Lower left mast of a plastering machine, 300 a year. Datum: inner front edge; u outward, y back, z above the floor.

It runs from z 78 to a joint at 1,835. Carriage rollers, 47.2 in diameter, enter 13.8 deep at y 32. An extension slides behind, u 0 to 44.6, y 106.4 to 181, and must be hooked in with 0.4 play. A 38 actuator tube stands inside at (25.7, 80), a 7 hose at (40, 32).

Screws:
- base, M10: y 32, z 88, 107, 126, 145
- joint bars: M8 at y 80, z 1,725 and 1,795; M5 at y 32, z 1,500 and 1,815
- crossbar, front, M5: u 12 and 38, z 1,718 ± 32, 53, 74
- guard, outer side, M5: y 16, z 760, 1,200, 1,640
- outer units, M4 (y, z): 161, 1,300 ± 77; 82, 1,080 ± 36; 80, 1,270 ± 28; 142, 1,055 ± 59; 72, 1,000; 140, 1,590

The actuator's lead leaves at (80, 1,150) and the hose at (40, 1,000), both through 20 mm grommets.

Load: 300 N forward, along y, at mid-span of 5 m, 3.5 kN down. Wet mortar.

One constant section has to guide rollers, hold a sliding extension and house an actuator and a hose. That is an extrusion, in 6063-T6. Wet mortar attacks aluminium, so splashes have to be washed off.

The section is 50 by 180 mm. The roller track is 48 wide and 14.3 deep, so rollers have 0.8 mm across and 0.5 at their ends. Behind its floor lies a hose duct, then a 38.6 mm square cell for the actuator, then a pocket whose hooked rear lip keeps the extension in.

Bending is 300 × 5,000 / 4 = 375 N m. With about 6 × 10⁶ mm⁴ and 107 mm to the far edge, that gives 6.7 MPa. The depth is there for stiffness.

The outer wall is 5 mm, enough for the M4 and M5 threads. Joint screws in the track are countersunk, so rollers pass over them. All holes are drilled after cutting to 1,757 mm.

The part in FreeCAD (millimetres):

```python
"""Left lower mast. Outward (u) is -X here; the mast lies from x = -50 to 0."""

import FreeCAD as App
import Part
from FreeCAD import Vector

CLEAR = {3: 3.4, 4: 4.5, 5: 5.5, 6: 6.6, 8: 9, 10: 11}
MAST_GROMMET = (20, 5)  # hole and wall
MAST_WIDE = 50
MAST_DEEP = 180
MAST_WALL = 5
OUTER_WALL = (MAST_WIDE - MAST_WALL, MAST_WIDE)
MAST_FOOT, MAST_JOINT = 78, 1835
TRACK_WIDE = 48
FRONT_TRACK = 32
TRACK_DEEP = 14.3
FRONT_WALL = FRONT_TRACK - TRACK_WIDE / 2
DUCT_U = 18
CELL = 38.6
CELL_Y = 80
POCKET_Y = 106
CELL_U = OUTER_WALL[0] - CELL / 2
KEY_BOLTS = [88 + 19 * k for k in range(4)]
HOSE_AT = (40, FRONT_TRACK)
HOSE_Z, FOOT_LEAD_Z = 1000, 1150
MAST_OUTLETS = [(CELL_Y, FOOT_LEAD_Z), (HOSE_AT[1] + 8, HOSE_Z)]
SPLICE_SCREWS = (-110, -40, 40, 110)
TRACK_SCREWS = (1500, MAST_JOINT - 20, MAST_JOINT + 20, 2180)
GUARD_SCREWS = [(16, z) for z in (760, 1200, 1640, 2150)]
STATION = (68, 106, 53)
STATION_AT = (142, 1055)
JUNCTION, JUNCTION_AT = (40, 60, 22), (82, 1080)
INCLINOMETER, INCLINOMETER_AT = (36, 44, 16), (CELL_Y, 1270)
COIL_CLIP = (72, 1000)
LEAD_CLIP = (140, 1590)
REBATE_Y = 114
LEVEL_Z = 1300
LEVEL_EARS = (-77, 77)
LEVEL_GLAND = 19
BAR_Z = 1718
BAR_SCREWS = [(x, s * z) for x in (-13, 13) for s in (-1, 1) for z in (32, 53, 74)]


def shifted(points, by):
    return [(p[0] + by[0], p[1] + by[1]) for p in points]


def ears(at, size):
    """Where the two screws of a boxed unit stand."""
    return [(at[0], at[1] + way * (size[1] / 2 + 6)) for way in (-1, 1)]


def oblong(u, v):
    return [(u[0], v[0]), (u[1], v[0]), (u[1], v[1]), (u[0], v[1])]


def about(size, middle=0):
    return middle - size / 2, middle + size / 2


def prism(points, span):
    corners = [Vector(u, v, span[0]) for u, v in points]
    face = Part.Face(Part.makePolygon(corners + corners[:1]))
    return face.extrude(Vector(0, 0, span[1] - span[0]))


def holes(d, axis, span, points):
    """Cylinders along x, at points (y, z), or along y, at points (x, z)."""
    start, length = min(span), abs(span[1] - span[0])
    if axis == "x":
        return [Part.makeCylinder(d / 2, length, Vector(start, y, z), Vector(1, 0, 0)) for y, z in points]
    return [Part.makeCylinder(d / 2, length, Vector(x, start, z), Vector(0, 1, 0)) for x, z in points]


def countersinks(points, through):
    """Holes for ISO 10642 M5 screws."""
    radius, head = CLEAR[5] / 2, 5.6
    way = Vector(1, 0, 0)
    tools = []
    for p in points:
        tools.append(Part.makeCylinder(radius, through, p, way))
        tools.append(Part.makeCone(head, radius, head - radius, p, way))
    return tools


def mast_section():
    """Outline and voids: the front track, a hose duct, a square cell, and a hooked pocket for the extension."""
    wall, track = OUTER_WALL[0], about(TRACK_WIDE, FRONT_TRACK)
    hook = [(32, MAST_DEEP), (32, MAST_DEEP - 10), (36, MAST_DEEP - 10), (36, MAST_DEEP - 4), (wall, MAST_DEEP - 4)]
    lip = [(wall, POCKET_Y), (4, POCKET_Y), (4, REBATE_Y), (0, REBATE_Y)]
    rim = [(0, 0), (MAST_WIDE, 0), (MAST_WIDE, MAST_DEEP), *hook, *lip, (0, track[1]), (TRACK_DEEP, track[1]), (TRACK_DEEP, track[0]), (0, track[0])]
    return rim, [oblong((DUCT_U, wall), track), oblong(about(CELL, CELL_U), about(CELL, CELL_Y))]


def extrusion(section, span):
    return prism(section[0], span).cut([prism(void, span) for void in section[1]])


def mast_length(span):
    tools = holes(CLEAR[8], "x", OUTER_WALL, [(CELL_Y, MAST_JOINT + z) for z in SPLICE_SCREWS])
    tools += holes(5, "x", OUTER_WALL, GUARD_SCREWS)
    tools += countersinks([Vector(TRACK_DEEP, FRONT_TRACK, z) for z in TRACK_SCREWS], DUCT_U - TRACK_DEEP)
    return extrusion(mast_section(), span).cut(tools)


def make_right_lower_mast():
    tools = holes(CLEAR[10], "x", (TRACK_DEEP, DUCT_U), [(FRONT_TRACK, z) for z in KEY_BOLTS])
    tools += holes(5, "y", (0, FRONT_WALL), shifted(BAR_SCREWS, (MAST_WIDE / 2, BAR_Z)))
    tools += holes(4, "x", OUTER_WALL, [(MAST_DEEP - LEVEL_GLAND, LEVEL_Z + z) for z in LEVEL_EARS])
    tools += holes(4, "x", OUTER_WALL, [*ears(JUNCTION_AT, JUNCTION), *ears(INCLINOMETER_AT, INCLINOMETER), COIL_CLIP, LEAD_CLIP])
    tools += holes(MAST_GROMMET[0], "x", OUTER_WALL, MAST_OUTLETS)
    return mast_length((MAST_FOOT, MAST_JOINT)).cut(tools)


def make_left_lower_mast():
    mast = make_right_lower_mast().mirror(Vector(0, 0, 0), Vector(1, 0, 0))
    return mast.cut(holes(4, "x", [-u for u in OUTER_WALL], ears(STATION_AT, STATION)))


result = make_left_lower_mast()
Part.show(result)
```
